Needed: a lid for the splash-proof housing of a robot's control board, 40 a year. Positions are from the housing's centre.

- The housing's wall measures 194 × 114 mm outside and 186 × 106 mm inside. A sponge gasket 4 mm wide lies on its top edge.
- Four posts of 12 mm diameter at ±104 and ±47 mm stand 2 mm above the wall and carry the lid. An M4 screw goes down through each.
- Rubber cable seals sit in the long walls, level with their top, and stand 2 mm out from them. The lid must cover them.
- Free space between the leads: 115 mm to each side, 70 mm to front and rear, and 20 mm above the posts.
- The lid has to press the gasket evenly between its screws.
- It is removed for service from above. Damp air and drips.

A flat plate does this job: the posts set the height and the gasket seals on any flat face. I cut it by laser from 5052-H32 sheet and powder coat it, with no bends.

The longest stretch between screws is 208 mm, and there the gasket pushes the lid up. I take 3 mm sheet, which is 3.4 times as stiff as 2 mm.

The outline is 222 × 124 mm with 8 mm corners. Along the long sides it stands 5 mm past the wall, which covers the cable seals' 2 mm lips and lets drips fall clear of them. At the ends it reaches 14 mm past the wall, enough to cover the posts and leave 7 mm from each hole's centre to the edge. The four holes are 4.5 mm, so the M4 screws pass with some play.

CAD program (FreeCAD, mm):

```python
"""Board cover."""

import FreeCAD as App
import Part
from FreeCAD import Vector

SIDES = (1, -1)
CLEAR = {3: 3.4, 4: 4.5, 5: 5.5, 6: 6.6, 8: 9, 10: 11, 12: 12.5}
SHEET = 3
UNIT_EAR = 7
BOARD = (180, 100)
BOX_ROOM = (BOARD[0] + 6, BOARD[1] + 6, 48)
BOX_WALL = 4


def rounded(width, height, radius, thickness):
    """A plate with rounded corners, centred on the origin."""
    plate = Part.makeBox(width, height, thickness, Vector(-width / 2, -height / 2, 0))
    corners = [e for e in plate.Edges if e.BoundBox.ZLength > thickness / 2]
    return plate.makeFillet(radius, corners)


def unit_holes(middle, size):
    """The screws beside a housing: four if it is over 120 mm long, otherwise two."""
    rows = [s * (size[1] / 2 - 10) for s in SIDES] if size[0] > 120 else [0]
    return [(middle[0] + s * (size[0] / 2 + UNIT_EAR), middle[1] + y) for s in SIDES for y in rows]


BOX = [side + 2 * BOX_WALL for side in BOX_ROOM[:2]]

part = rounded(BOX[0] + 4 * UNIT_EAR, BOX[1] + 10, 8, SHEET)
holes = [Part.makeCylinder(CLEAR[4] / 2, SHEET + 2, Vector(x, y, -1)) for x, y in unit_holes((0, 0), BOX)]
part = part.cut(holes)

result = part
Part.show(result)
```
